A blow-moulded HDPE tank for laboratory liquids has a flat top, 2.2 mm thick, with a 54 mm hole, and needs a threaded neck there that stays on for life and leaves at least 45 mm clear. Heights count from the tank's top. The screw cap has a 63 mm thread of 4.23 mm pitch; when closed, its ceiling is at 14.4 mm and its skirt ends at 1.2 mm. Under the ceiling hangs a flexible seal ring, 55.5 mm across at 5.5 mm down, which must be bent in by 0.25 mm all round to seal. People close the cap with up to 3 N m. Water, ethanol and dilute bleach reach the neck at 0 to 80 °C. The yearly need is 20,000.

The neck is HDPE like the tank, so that it can be hot-plate welded on. Its foot is 3 mm wide and, once welded, 1.5 mm high, and the bore runs on flush from the hole. The program draws the neck as welded: the foot must be moulded 0.8 mm higher, at 2.3 mm, for what melts off. Without that the rim would end at 13.2 mm and the closed cap's skirt 0.4 mm above the tank, in the weld's bead. At 3 N m the weld sees 3,000 / (28.5 x 537 mm²), or 0.2 MPa.

It is injection-moulded. Two slides form the outside, 63 mm over the thread's crests, and one pin forms the sealing seat, so no parting line crosses the seal.

The rim is at 14 mm, which keeps it 0.4 mm short of the cap's ceiling: the seal ring lands first. The seat is a 20° cone between 3.5 and 6.5 mm below the rim. Where the ring touches it, 5.1 mm down, the cone is 55.0 mm across, which gives the 0.25 mm a side.

CAD program (OpenSCAD, mm):

```openscad
// Fill neck. Origin on the tank's top. The halves of the blow mould can't release a thread that stands along their pull, so it is welded on.

$fn = 180;

FOOT_W = 3;
FOOT_H = 1.5;
NECK_D = 63;
NECK_BORE = 54;
NECK_H = 14;
NECK_LEAD_IN = 1.5;
NECK_SEAT = [3.5, 6.5];  // the seat is a cone between these depths
SEAT_ANGLE = 20;
FOOT_FILLET = 0.5;
FOOT_TAPER = 0.1;  // on the radius, over the foot's height

function seat_radius(depth) = NECK_BORE / 2 + (NECK_SEAT[1] - depth) * tan(SEAT_ANGLE);

bore = NECK_BORE / 2;
crest = NECK_D / 2;
mouth = seat_radius(NECK_SEAT[0]);

// The fillet between the foot's tapered wall and the neck's underside
foot_angle = atan(FOOT_TAPER / FOOT_H);
fillet_x = bore + FOOT_W - FOOT_FILLET * tan(foot_angle) + FOOT_FILLET / cos(foot_angle);
fillet_z = FOOT_H - FOOT_FILLET;
fillet_steps = 16;

module neck() {
    rotate_extrude()
        polygon(concat(
            [
                [mouth + 0.6, NECK_H],
                [crest - 1, NECK_H],
                [crest, NECK_H - NECK_LEAD_IN],
                [crest, FOOT_H]
            ],
            [
                for (i = [0 : fillet_steps])
                    let (a = 90 + (90 - foot_angle) * i / fillet_steps)
                    [fillet_x + FOOT_FILLET * cos(a), fillet_z + FOOT_FILLET * sin(a)]
            ],
            [
                [bore + FOOT_W - FOOT_TAPER, 0],
                [bore - 0.1, 0],
                [bore, NECK_H - NECK_SEAT[1]],
                [mouth, NECK_H - NECK_SEAT[0]]
            ]
        ));
}

neck();
```
